Design the piece that holds a drone's propeller down on its drive. The propeller's carbon hub is 21 mm across and 3.5 mm thick, with a flat top. Two M3 screws, 6 mm either side of the axis, come from above, pass through your part and the hub, and pull into the motor. A 4 mm centring spigot rises inside the hub but ends 0.5 mm below its top.

At full speed, 5,800 rpm, the propeller lifts with 26 N and is driven by about 0.6 N m, which the clamped faces should help to carry. Balance matters, and nothing should stand up to catch a glove or sleeve. Crews take propellers off for every journey, in snow and grit. The yearly need is 240.

Screw heads bearing straight on carbon would dent it, so a metal disc spreads their pull. I make it 21 mm across, to cover the whole hub, and 2.5 mm thick, turned from 6061-T6 bar and anodised black. A turned disc with two opposite holes is balanced by its shape.

The holes are 3.2 mm, 12 mm apart, and countersunk at 90° to 6.8 mm, so the heads lie flush and nothing stands up. The countersink takes 1.8 mm of the thickness and leaves 0.7 mm of straight hole beneath it. Outside each countersink 1.1 mm of rim remains.

The spigot stops short of the hub's top, so the middle stays solid and flat. The 26 N of lift is shared by two screws, 13 N each, which is small beside their clamping force.

The part in build123d (millimetres):

```python
"""Propeller cap."""

from build123d import *

M3_CLEAR = 3.2
PROP_SCREWS = 12
HUB_D = 21
CAP_T = 2.5
CAP_SINK = 6.8
ON_BASE = (Align.CENTER, Align.CENTER, Align.MIN)
PROP_HOLES = [(-PROP_SCREWS / 2, 0), (PROP_SCREWS / 2, 0)]

with BuildPart() as cap:
    Cylinder(HUB_D / 2, CAP_T, align=ON_BASE)
    with Locations(*[(x, y, CAP_T) for x, y in PROP_HOLES]):
        CounterSinkHole(M3_CLEAR / 2, CAP_SINK / 2, counter_sink_angle=90)

result = cap.part
```
